This part keeps a micro helicopter's swashplate from turning and also shuts the main motor into its seat. Take x forward from the mast's axis and heights from the motor's back: the motor is 8.5 mm thick at x 10.8 mm, with solder tags, 0.5 mm thick, centred 2.5 mm to each side. The swashplate's 1 mm pin lies 10 mm up, reaches x 13 mm and tilts by 10° each way about the mast, while the plate itself comes out to x 9.1 mm and, tilted, down to 3.2 mm above the motor's back. A chassis column, 3.2 mm wide, stands on a wider deck 3 mm down, from x 3.4 to 6.3 mm, its top level with the motor's back, with a 0.95 mm screw hole in its left side at x 4.85 mm, 1.5 mm down. The pin is lowered in from above and may be nudged sideways with 1 N; 50,000 a year.

Both jobs meet above the motor, so one L-shaped nylon moulding does them; the pin slides on nylon without grease.

The foot is 2 mm thick and lies on the column and the motor's back. It is 3.2 mm wide, which keeps it 0.65 mm from each solder tag. An ear at its left side takes one screw into the column.

The post stands from x 9.6 to 11.6 mm, just clear of the plate. There the pin rises and falls by 2 mm. The slot starts 6.3 mm up, a millimetre below the pin's lowest edge, and is open at the top with a flared mouth, so the pin drops in. It is 1.3 mm wide for the 1 mm pin, which leaves room for the combined tilts.

Each side of the slot is a tine, 0.95 x 2 mm. With the pin at its highest, a 1 N nudge bends it to 5.8/0.30 = 19 MPa, which nylon takes even when damp. The weak spot is the ear, 0.9 x 2.9 mm, which alone keeps the post from tipping to the left: there the same nudge, 12 mm above the foot's underside, gives 12/0.39 = 31 MPa, or about 35 MPa with the twist from the post's 6 mm offset. Damp nylon yields near 40 MPa, so the ear holds, with little to spare.

The model, in build123d:

```python
"""Swash guide. Its slot keeps the swashplate from turning; its foot lies on the motor's back, between the tags.

X runs forward from the mast's axis, Y to the left and Z up; the motor's back is at Z = 40.2, not at zero.
"""

from build123d import *

MAIN_MOTOR = dict(d=8.5, length=20, shaft=1.0, out=5, nose=3.0)  # coreless 8520
MAST_BEARING = (2, 5, 2.5)  # MR52ZZ: bore, outside, width
BEARING_SPAN = 14.5
RUN = 0.15
LEAD_IN = 0.3
DECK_Z = 20.2
FLANGE = 3.2
TOP_Z = DECK_Z + BEARING_SPAN + MAST_BEARING[2]
MOTOR_TOP = DECK_Z + MAIN_MOTOR["length"]
GUIDE_X, GUIDE_DEPTH, GUIDE_SLOT, GUIDE_TOP, GUIDE_FLOOR, BRIDGE = 10.6, 2, 1.3, 55.5, 46.5, 2
COLUMN_X, GUIDE_EAR = (3.4, 6.3), 0.9  # the guide is screwed to this column, and its foot shuts the motor in
GUIDE_SCREW = (sum(COLUMN_X) / 2, (TOP_Z + MOTOR_TOP) / 2)
SCREW_CLEAR = 1.3


def side_plane(y=0.0):
    """The plane of the side view at y: its own x is X, its own y is Z, and it faces right."""
    return Plane.XZ.offset(-y)


def rounded_outline(corners):
    """A face through corners (x, y, radius)."""
    with BuildSketch() as outline:
        Polygon(*[c[:2] for c in corners], align=None)
        for x, y, radius in corners:
            if radius:
                fillet(outline.vertices().sort_by_distance((x, y, 0))[0], radius)
    return outline.sketch


rear, front = GUIDE_X - GUIDE_DEPTH / 2, GUIDE_X + GUIDE_DEPTH / 2
with BuildPart() as guide:
    with BuildSketch(side_plane()):
        add(rounded_outline([(COLUMN_X[0], MOTOR_TOP, 0), (front, MOTOR_TOP, 0), (front, GUIDE_TOP, 0.6), (rear, GUIDE_TOP, 0.6), (rear, MOTOR_TOP + BRIDGE, 0.8), (COLUMN_X[0], MOTOR_TOP + BRIDGE, 0.6)]))
    extrude(amount=FLANGE / 2, both=True)
    with BuildSketch(side_plane(FLANGE / 2)):  # ear for the screw
        add(rounded_outline([(COLUMN_X[0], TOP_Z + RUN, 0.6), (COLUMN_X[1], TOP_Z + RUN, 0.6), (COLUMN_X[1], MOTOR_TOP + BRIDGE, 0), (COLUMN_X[0], MOTOR_TOP + BRIDGE, 0.6)]))
        with Locations(GUIDE_SCREW):
            Circle(SCREW_CLEAR / 2, mode=Mode.SUBTRACT)
    extrude(amount=GUIDE_EAR, dir=(0, 1, 0))
    with BuildSketch(Plane.YZ.offset(rear)):
        side = [(GUIDE_SLOT / 2, GUIDE_FLOOR), (GUIDE_SLOT / 2, GUIDE_TOP - 3 * LEAD_IN), (GUIDE_SLOT / 2 + LEAD_IN, GUIDE_TOP)]
        Polygon(*side, *[(-y, z) for y, z in side[::-1]], align=None)
    extrude(amount=GUIDE_DEPTH, mode=Mode.SUBTRACT)

result = guide.part
```
